Motor power, signals and clean air enter a robot through a plate on the rear of its foot, which closes a 160 × 70 mm window against 0.02 bar of inside pressure. From the window's centre, seen from outside, the foot has six M6 threads at (±89, ±44) and (0, ±44), in a face with room for 205 × 120 mm. The plate carries a power socket at (−28, 0), with a 64 × 34 mm body behind it and M4 screws at ±41.5 and ±16 mm from its middle. It also carries an M20×1.5 signal socket at (56, 14), an M12×1.5 air inlet at (56, −20) and an M6 earth screw at (28, −24), which enters from behind and holds the earth wire from inside the foot. A rubber gasket lies behind it, and fitters push and pull heavy plugs. Make 200 a year.

The air pressure puts only about 22 N on the plate; the plugs and the threads decide its thickness. At 4.76 mm, S235 gives the M4 screws nearly seven turns and the M20 socket three, so no nuts are needed behind.

A flat plate with one window and a few holes is a laser job, with the threads tapped in a jig afterwards. The outline is 196 × 106 mm with 8 mm corners, which leaves 9 mm outside the screw centres and covers the window all round for the gasket.

The power socket's opening is 66 × 36 mm, 1 mm clear of its body on every side. The M6 earth thread is needed because paint and rubber part the plate from the foot. Its contact face, on the back of the plate, stays bare, and the rest is painted.

CAD program (CadQuery, mm):

```python
"""Socket plate."""

import cadquery as cq


def four(x, y):
    return [(x, y), (-x, y), (-x, -y), (x, -y)]


CLEAR = {3: 3.4, 4: 4.5, 5: 5.5, 6: 6.6, 8: 9, 10: 11, 12: 13.5, 16: 17.5, 20: 22}
SOCKET_PLATE = (196, 106, 4.76)
POWER_SOCKET, SIGNAL_SOCKET, PURGE_INLET, EARTH_STUD = (-28, 0), (56, 14), (56, -20), (28, -24)
POWER_SOCKET_BOLTS = four(41.5, 16)
SOCKET_BOLTS = four(89, 44) + [(0, 44), (0, -44)]


def oblong(wide, long, corner, centre=(0, 0)):
    """A plate with rounded corners, from z = 0 up."""
    return (
        cq.Workplane("XY")
        .box(wide, long, SOCKET_PLATE[2], centered=(True, True, False))
        .edges("|Z")
        .fillet(corner)
        .translate((*centre, 0))
    )


plate = oblong(*SOCKET_PLATE[:2], 8).cut(oblong(66, 36, 3, POWER_SOCKET))

plate = (
    plate.faces(">Z")
    .workplane(origin=(0, 0, SOCKET_PLATE[2]))
    .pushPoints(SOCKET_BOLTS)
    .hole(CLEAR[6])
    .pushPoints([(POWER_SOCKET[0] + x, POWER_SOCKET[1] + y) for x, y in POWER_SOCKET_BOLTS])
    .hole(4)
)
for size, spot in ((20, SIGNAL_SOCKET), (12, PURGE_INLET), (6, EARTH_STUD)):
    plate = plate.pushPoints([spot]).hole(size)

result = plate
```
